A laboratory stirrer turns a loose magnetic bar in a vessel by a magnet spinning under its hotplate, at 100 to 1,500 rpm. You are designing that magnet; we need 10,000 a year.

It rides on a hub. Datum is the hub's flat top, 24 mm across, with a central spigot 6.9 mm in diameter and 3.5 mm high and an M4 thread down its middle. The screw's head is 3.1 mm high and sits on a washer 12 mm across and 1 mm thick.

Above, a steel sheet that does not affect the field lies 10 mm over the datum; the vessel stands at 22.5 mm. Around, a fixed wall leaves a bore of 63 mm. Leave a running gap of about 2 mm above. The sheet is well over 200 °C, and its heat reaches the magnet. The field should reach as far up as it can, with a pole at each end.

Heat decides the material. Common neodymium grades lose strength for good from 80 to 150 °C, so I take ferrite, which is weaker but stands the heat, and make it large.

The slab is 56 mm long, 40 mm wide and 8 mm thick, with round ends that follow its sweep. It clears the wall by over 3 mm and the sheet by 2 mm. North is at one end of the top face and south at the other.

Ferrite is brittle and cannot be threaded, so the shape is kept to what a press die forms. A 7.3 mm hole, with a 0.5 mm chamfer at its foot, has 0.4 mm of play on the spigot. It needs that much: sintered ferrite holds only about ±2%, so a 7 mm hole could come out at 6.86 mm and not go over the spigot. This one comes out at 7.15 to 7.45 mm, and the magnet sits at most 0.3 mm off centre, which the gap to the wall allows. A 13 mm counterbore, 4 mm deep, sinks washer and screw head to within 0.1 mm of the top. The washer spreads the clamping force over 4 mm of ferrite.

Both faces are ground after sintering, and magnetising comes last.

The part in FreeCAD (millimetres):

```python
"""Magnet."""

import math

import FreeCAD as App
import Part
from FreeCAD import Vector

MAGNET_D = 56
MAGNET_W = 40
MAGNET_T = 8
MAGNET_SEAT = 4
MAGNET_BORE = 7.3  # passes the 6.9 mm spigot even when sintered 2% small

# north at one end of its face, south at the other
r = MAGNET_D / 2
y = MAGNET_W / 2
x = math.sqrt(r**2 - y**2)
profile = Part.Wire([
    Part.Arc(Vector(x, -y, 0), Vector(r, 0, 0), Vector(x, y, 0)).toShape(),
    Part.LineSegment(Vector(x, y, 0), Vector(-x, y, 0)).toShape(),
    Part.Arc(Vector(-x, y, 0), Vector(-r, 0, 0), Vector(-x, -y, 0)).toShape(),
    Part.LineSegment(Vector(-x, -y, 0), Vector(x, -y, 0)).toShape(),
])
magnet = Part.Face(profile).extrude(Vector(0, 0, MAGNET_T))
magnet = magnet.makeFillet(2, [e for e in magnet.Edges if e.BoundBox.ZLength > MAGNET_T / 2])

magnet = magnet.cut(Part.makeCylinder(MAGNET_BORE / 2, MAGNET_T + 2, Vector(0, 0, -1)))
magnet = magnet.cut(Part.makeCylinder(6.5, MAGNET_T, Vector(0, 0, MAGNET_SEAT)))

bore_rim = [
    e for e in magnet.Edges
    if isinstance(e.Curve, Part.Circle)
    and abs(e.Curve.Radius - MAGNET_BORE / 2) < 0.01
    and abs(e.CenterOfMass.z) < 0.01
]
magnet = magnet.makeChamfer(0.5, bore_rim)

result = magnet
Part.show(result)
```
